The worm drives a finger joint of a prosthetic hand at 20:1, and must hold the joint when the motor is off. Its bronze wheel has 20 teeth of module 0.6 and 20° pressure angle, 0.12 mm thicker than standard, a mean diameter of 12.6 mm, and its axis 10 mm away. From the wheel's axis, x toward the fingertip, the worm runs between two bronze bushes with 4.5 mm bores, whose faces at x = 5 and -9.3 take its thrust. Behind, the motor's nose begins at -11.6 with a rim of 7 mm bore, inside which its face lies at -12; in front there is room to x = 8. The surrounding bore is 8.8 mm, but 6.4 mm in the shim, nominally 0.3 mm thick, that lies before the rear bush and is picked to set the end play. The motor's 3 mm shaft, with a flat 1 mm from its axis, reaches from behind to x = -5 and must bear no thrust. The joint's peak is 1.4 N m; all is greased. A year takes 300.

Thread, journals and bore must run true, so they are turned in one chucking. The steel is 16MnCr5, case-hardened; journals and shoulders are ground and the flanks polished, to spare the bronze.

The centres leave a pitch diameter of 7.4 mm. One start then gives a lead angle of 4.6°, shallow enough to hold by greased friction with the bushes' drag. The thread is 8 mm long and 8.6 mm across, and thinner by the 0.12 mm that the wheel's teeth gain and by 0.08 mm of backlash.

At its peak the thrust is 1.4/0.006 = 233 N. The 5.8 mm hubs pass it to the bushes at about 27 MPa. They lie just under the thread's 5.9 mm root, so the cutter runs out freely. The shoulders stand 14.24 mm apart, for 0.06 mm of end play, and the journals are 4.47 mm. Grinding can't leave a sharp corner between journal and shoulder, and a radius of 0.1 mm would ride on the bush's edge, where there is only 0.015 mm of room. So each of the two corners has a relief groove 0.2 mm wide and 0.1 mm deep, turned in at 45° before hardening. The grooves raise the shoulders' pressure from 22 MPa to the 27, and leave at least 0.54 mm of wall round the bore.

A flatted hole, 0.04 mm over the shaft, takes the torque over 6.6 mm and lets the worm slide. In front it goes on as a round 3.1 mm bore.

CAD program (CadQuery, mm):

```python
"""Worm. Its axis is Z, which is the brief's x, with the same zero. It slides on the flat of the motor's shaft, so that no thrust reaches the gearhead."""

import math
import cadquery as cq

RUN = 0.03  # the journals are so much under their bushes' bores
SLIP = 0.04  # play of the flatted hole on the motor's shaft
MODULE = 0.6
PRESSURE_ANGLE = 20
BACKLASH = 0.08
TOOTH_BIAS = 0.12  # the bronze teeth are so much thicker, and the steel thread thinner
WORM_PITCH_D, WORM_HALF, WORM_HUB_D, WORM_BORE, JOURNAL_D, JOURNAL_L = 7.4, 4, 5.8, 3.1, 4.5, 2.3
RELIEF_W = 0.2  # a groove so wide, and half as deep, is turned into each journal's corner at 45°, to clear the grinding wheel's radius
WORM_LEAD = math.pi * MODULE
WORM_D, WORM_ROOT_D = WORM_PITCH_D + 2 * MODULE, WORM_PITCH_D - 2.5 * MODULE
END_PLAY = 0.06
SHIM_T = 0.3
FRONT_SEAT_X, REAR_SEAT_X = 5, -9
REAR_FACE_X = REAR_SEAT_X - SHIM_T
MOTOR_SHAFT_D, MOTOR_SHAFT_FLAT, MOTOR_SHAFT_END = 3, 1, -5


def worm_groove(d):
    """The width of the worm's groove at a diameter."""
    return WORM_LEAD / 2 + TOOTH_BIAS + BACKLASH + (d - WORM_PITCH_D) * math.tan(math.radians(PRESSURE_ANGLE))


def shaft_section(play, start, end):
    """A length of the motor's flatted shaft."""
    length = end - start
    beyond_flat = (
        cq.Workplane("XY")
        .box(3, 6, length, centered=(False, True, False))
        .translate((MOTOR_SHAFT_FLAT + play / 2, 0, start))
    )
    return (
        cq.Workplane("XY", origin=(0, 0, start))
        .circle((MOTOR_SHAFT_D + play) / 2)
        .extrude(length)
        .cut(beyond_flat)
    )


front, rear, journal = FRONT_SEAT_X - END_PLAY / 2, REAR_FACE_X + END_PLAY / 2, JOURNAL_D - RUN
nose, tail = FRONT_SEAT_X + JOURNAL_L, REAR_FACE_X - JOURNAL_L
reach = RELIEF_W / math.sqrt(2)  # of a relief groove along the journal and up the shoulder

# The outside from the front end back, as (diameter, position along the axis)
outside = [
    (journal - 0.6, nose), (journal, nose - 0.3),
    (journal, front + reach), (journal - 2 * reach, front), (journal, front - reach), (journal + 2 * reach, front),
    (WORM_HUB_D, front), (WORM_HUB_D, WORM_HALF), (WORM_D, WORM_HALF),
    (WORM_D, -WORM_HALF), (WORM_HUB_D, -WORM_HALF), (WORM_HUB_D, rear),
    (journal + 2 * reach, rear), (journal, rear + reach), (journal - 2 * reach, rear), (journal, rear - reach),
    (journal, tail + 0.3), (journal - 0.6, tail),
]
worm = (
    cq.Workplane("XZ")
    .polyline([(d / 2, s) for d, s in [(0, nose), *outside, (0, tail)]])
    .close()
    .revolve(360, (0, 0, 0), (0, 1, 0))
)

outer = WORM_D + 0.2
groove = cq.Wire.makePolygon(
    [cq.Vector(d / 2, 0, side * worm_groove(d) / 2) for d, side in ((WORM_ROOT_D, -1), (outer, -1), (outer, 1), (WORM_ROOT_D, 1))],
    close=True,
)
helix = cq.Wire.makeHelix(WORM_LEAD, WORM_LEAD, WORM_PITCH_D / 2)
one_turn = cq.Solid.sweep(groove, [], helix, makeSolid=True, isFrenet=True)
for k in range(-3, 3):
    turn = one_turn.moved(cq.Location(cq.Vector(0, 0, k * WORM_LEAD), cq.Vector(0, 0, 1), 180))
    worm = worm.cut(cq.Workplane(obj=turn), clean=False)

bore = (
    cq.Workplane("XY", origin=(0, 0, MOTOR_SHAFT_END))
    .circle(WORM_BORE / 2)
    .extrude(nose - MOTOR_SHAFT_END)
)
result = worm.cut(shaft_section(SLIP, tail, MOTOR_SHAFT_END), clean=False).cut(bore, clean=False)
```
